Each of the five adjustable mirrors in a spectrophotometer is bonded to a small plate, which is tilted against springs to aim the light. This note covers that plate.

Take the mount's flat face and the mirror's axis as datum.
- **Screws:** three M3 screws come through the mount from behind, at x, y = -9, 9; -9, -9 and 9, -9. Their tips stand 11 mm past the mount's face.
- **Springs:** one round each screw, 5.5 mm across. They are 10.5 mm long when free and 7 mm when fitted, at 2.7 N/mm. They hold the plate's back 7 mm off the mount.
- **Mirrors:** round, 16, 19 or 40 mm across, up to 21 g, bonded to the front. No screw may touch the glass.

Once aimed, the mirrors must hold their angle from 5 to 40 °C. Bare bright metal near the light is unwelcome. With five in each instrument and 2,000 instruments, we need 10,000 a year.

This is a flat seat for glass with three threads in it, so a square sawn from aluminium flat bar is enough. It is tapped in a jig and anodised black.

The screws reach 11 - 7 = 4 mm into the plate. At 5 mm thick it keeps their tips 1 mm from the glass, while a 4 mm plate would let them touch it. Four millimetres of M3 thread is ample for a spring force of 2.7 x 3.5 = 9.5 N a screw.

The side is 25 mm. That gives each 5.5 mm spring a full seat, with 0.75 mm left to the edge, and leaves 2 mm of metal outside the threads.

The three threads form a right angle. The corner screw acts as the pivot, and each of the others tilts the mirror about its own axis, so the two directions can be set separately.

CAD program (OpenSCAD, mm):

```openscad
// Mirror plate, about the mirror's axis. z = 0 is its back, 7 mm in front of the mount's face, and the glass is bonded to the far side.

$fn = 96;

TILT_HOLES = [[-9, 9], [-9, -9], [9, -9]];
PLATE_W = 25;
PLATE_T = 5;

// Round holes about the XY plane: 12 to each side.
module holes(points, d) {
    for (p = points)
        translate(p)
            cylinder(d = d, h = 24, center = true);
}

difference() {
    translate([-PLATE_W / 2, -PLATE_W / 2, 0])
        cube([PLATE_W, PLATE_W, PLATE_T]);
    holes(TILT_HOLES, 3);
}
```
